Two joints of a hanging robot are driven by belts from motors whose shafts point down. Something must keep each belt from dropping off its motor pulley, and hold that pulley at the right height.

Datum: the pulley's lower face, on the shaft's axis.
- The shaft is 14 mm in diameter and ends 2 mm above the datum, with an M5 thread 8 mm deep in its end.
- The pulley's bore is 14 mm; its teeth are 49.8 mm across the tips and run down to the datum.
- The belt stands 1.7 mm proud of the tips.
- Free room: 4 mm below the datum, in a channel 59 mm wide.
- Speed up to about 4,900 rpm; the belt only brushes the part.
- Dry, indoors. Needed: 600 a year.

The part is a disc with a short spigot, turned from 6061-T6 bar in one piece and anodised.

The spigot is 2 mm high and 13.9 mm in diameter. It enters the pulley's bore and is clamped against the shaft's end, so the disc's face lies exactly at the pulley's lower face and sets the belt's height without measuring.

The disc is 55 mm across. That stands 2.6 mm beyond the tooth tips, 0.9 mm more than the belt's back, and leaves 2 mm each side in the channel. Its upper face falls away by 0.5 mm toward the rim, so a wandering belt is led back instead of catching an edge.

Only 4 mm is free below, so the disc is 2 mm thick and the M5 screw is countersunk. The countersink is 2.95 mm deep, more than the disc, and runs on into the spigot.

The part in FreeCAD (millimetres):

```python
"""Motor flange."""

from math import pi

import FreeCAD as App
import Part
from FreeCAD import Vector

CLEAR, SINK_D = {3: 3.4, 4: 4.5, 5: 5.5}, {3: 6.9, 5: 11.4}
BREAK = 0.3


def section(*steps):
    """Half section of a round piece, from corners (diameter, z) or (diameter, z, chamfer)."""
    plain, points = [Vector(s[0] / 2, 0, s[1]) for s in steps], []
    for k, (step, here) in enumerate(zip(steps, plain)):
        beside = (plain[k - 1], plain[(k + 1) % len(plain)])
        points += [here + (other - here).normalize() * step[2] for other in beside] if len(step) > 2 else [here]
    return points


def countersunk(size, points, z, through):
    """Holes for ISO 10642 screws that go in from below."""
    depth = (SINK_D[size] - CLEAR[size]) / 2
    holes = []
    for x, y in points:
        holes.append(Part.makeCylinder(CLEAR[size] / 2, through, Vector(x, y, z)))
        holes.append(Part.makeCone(SINK_D[size] / 2, CLEAR[size] / 2, depth, Vector(x, y, z)))
    return holes


SHOULDER_MOTOR = {"shaft": 14, "shaft_l": 30, "end_screw": 5}  # 400 W
HTD5 = {"pitch": 5, "offset": 0.57}
JOINT_STAGE = {"belt": HTD5, "driver": 32}


def tip_d(belt, teeth):
    return round(teeth * belt["pitch"] / pi - 2 * belt["offset"], 2)


RIM_H = 2.5
END_FLANGE_T = 2
FLARE = 0.5
JOINT_BELT_Z = -32


def rim_d(teeth):
    return round(tip_d(teeth["belt"], teeth["count"]) + 2 * RIM_H)


def flared_rim(teeth, t):
    return [(rim_d(teeth), -t), (rim_d(teeth), -FLARE), (tip_d(teeth["belt"], teeth["count"]), 0)]


def spigot_height(teeth, motor):
    return -teeth["z"] - motor["shaft_l"]


def end_flange_section(teeth, motor):
    """Lies under a motor's pulley, at z = 0; its spigot is screwed against the shaft's end, and so sets the belt's height."""
    spigot, high = motor["shaft"] - 0.1, spigot_height(teeth, motor)
    return section((0, -END_FLANGE_T), *flared_rim(teeth, END_FLANGE_T), (spigot, 0), (spigot, high, BREAK), (0, high))


MOTOR_TEETH = {"belt": HTD5, "count": JOINT_STAGE["driver"], "z": JOINT_BELT_Z}


def outline(points):
    return Part.Face(Part.makePolygon(points + points[:1]))


def turned(points, holes):
    part = outline(points).revolve(Vector(0, 0, 0), Vector(0, 0, 1), 360)
    for hole in holes:
        part = part.cut(hole)
    return part.removeSplitter()


teeth = MOTOR_TEETH
motor = SHOULDER_MOTOR

result = turned(end_flange_section(teeth, motor), countersunk(motor["end_screw"], [(0, 0)], -END_FLANGE_T, END_FLANGE_T + spigot_height(teeth, motor)))
Part.show(result)
```
